The play between two bevel gears in a robot's wrist is set by moving one gear's bearing sleeve along its shaft. This piece fills the gap behind the sleeve's flange.

- Sleeve: 110 mm flange with a 50 mm spigot, held by six M6 screws on a 92 mm circle, against a flat steel face.
- Nominal gap 1 mm; tolerances can move it by 0.4 mm either way.
- Gear play must be set to about 0.08 mm, in steps of 0.01 mm or so.
- It must be changeable with the gears and bearing in place: the screws come out, the sleeve moves forward a little, and access is from the side only.
- The sleeve must stay square to the shaft.
- 100 robots a year.

A closed ring can't pass the spigot from the side, so the shim is two equal halves. Each has a 52 mm inner diameter, slides in from its own side and stops 1 mm short of the middle.

The outside matches the 110 mm flange, so the sleeve is held square over its full width. Three 6.6 mm holes in each half take the M6 screws, which also keep the halves from creeping out.

The nominal thickness is 1 mm, and the halves are kept in matched pairs from 0.6 to 1.4 mm. A 0.02 mm step moves the play of the 45° gears by 0.02 × 2 × tan 20° × sin 45° = 0.01 mm, as fine as asked.

The outline is laser-cut from DC01 sheet, and each pair is ground to its thickness. Tumbling removes the burrs, which would otherwise falsify the thickness.

The model, in CadQuery:

```python
"""Sleeve shim."""

import math
import cadquery as cq

SHIM = 1  # picked from 0.6 to 1.4, in steps of 0.02, to set a mitre gear's mesh
CLEARANCE = {3: 3.4, 4: 4.5, 5: 5.5, 6: 6.6, 8: 9, 10: 11, 12: 13.5, 16: 17.5, 20: 22}

SLEEVE_FLANGE_D = 110
SLEEVE_SCREWS_D = 92
OUTPUT_BORE = 50


def make_sleeve_shim():
    """Two of these halves lie under the sleeve's flange, and move the sleeve with its bearing, shaft and gear to set the play between the bevel gears.
    With the flange's screws out they are changed from the side, and no gear is pulled."""
    x = 1
    outer, inner = SLEEVE_FLANGE_D / 2, (OUTPUT_BORE + 2) / 2
    y_outer, y_inner = math.sqrt(outer**2 - x**2), math.sqrt(inner**2 - x**2)
    return (
        cq.Workplane("XY")
        .moveTo(x, -y_outer)
        .threePointArc((outer, 0), (x, y_outer))
        .lineTo(x, y_inner)
        .threePointArc((inner, 0), (x, -y_inner))
        .close()
        .extrude(SHIM)
        .faces(">Z")
        .workplane(origin=(0, 0, 0))
        .polarArray(SLEEVE_SCREWS_D / 2, -60, 120, 3)
        .hole(CLEARANCE[6])
    )


result = make_sleeve_shim()
```
